Twelve countersunk screws sit in a ring round each large port of a robot arm, and they need a cover that keeps dirt and fingers off them. They lie in a groove with a 115 mm floor, 10 mm wide, between surfaces of 116 mm; the heads are just below the floor. At two of the four places on each arm the groove's outer side is only a felt ring, 1.5 mm wide and 115.5 mm across, and a turning joint begins right behind that, so nothing may reach past the groove's edge. The cover has to come off for service without tools that scratch paint, and go back on. It has to pass over the 116 mm barrel beside the groove, because the joint is already closed by then. It can be hung on that barrel before the port is put together, and wait there; at the two turning joints the next side port branches off only 7 mm beyond the groove. It may stand up to 1 mm above the barrel. Coolant mist, no load. We need 2,000 a year.

A closed ring that stretches needs no clasp and no screws of its own. It can't be put round a closed joint, so it is hung on the barrel first, and slid into the groove once the screws are in. For service it is slid back off the screws but stays on the arm; a torn one is replaced with the port apart. At the two turning joints it finds only 7 mm of barrel beside the next side port, and still covers 2.8 mm of the groove there: turn the joint to reach the screws under it. LDPE suits this: getting from the smallest bore of 113.9 mm over the 116 mm barrel takes only 1.8% of stretch, which it bears easily, and the ring then springs back into the groove. Its mean bore is 114 mm, 1 mm smaller than the floor, so that it grips there. In an arm that is 30 °C warmer LDPE outgrows the aluminium by about 0.6 mm: a ring with the floor's own 115 mm would hang loose and could creep over the felt onto the turning joint, while this one still has about 0.4 mm of grip.

It is injection moulded, since the same plain ring is needed 2,000 times a year. The wall is an even 1.1 mm. In the 0.5 mm deep groove it stands about 0.6 mm proud, enough for a fingernail or a soft wedge and within the 1 mm allowed.

The band is 9.8 mm wide, which leaves 0.1 mm at each side of the groove and, as the ring grips, keeps it off the turning joint. The bore opens from 113.9 to 114.1 mm as draft, and the outside follows it, so the ring strips from its core and the wall stays even.

The model, in OpenSCAD:

```openscad
// Large seam band. z = 0 is the port's face, the groove's outer side; the groove runs from there to z = -10.

$fn = 240;

BAND = 1.1;
BAND_GROOVE = 0.5;
BAND_TAPER = 0.2;  // groove and draft
BAND_GRIP = 1;  // the band is moulded so much smaller than the groove's floor, to grip it in a warm arm too

d = 116;  // barrel and side port
band = 10;

module band_profile() {
    mean = d - 2 * BAND_GROOVE - BAND_GRIP;
    r_0 = (mean + BAND_TAPER / 2) / 2;
    r_1 = (mean - BAND_TAPER / 2) / 2;
    polygon([
        [r_0, 0.1 - band],
        [r_0 + BAND, 0.1 - band],
        [r_1 + BAND, -0.1],
        [r_1, -0.1],
    ]);
}

rotate_extrude() band_profile();
```
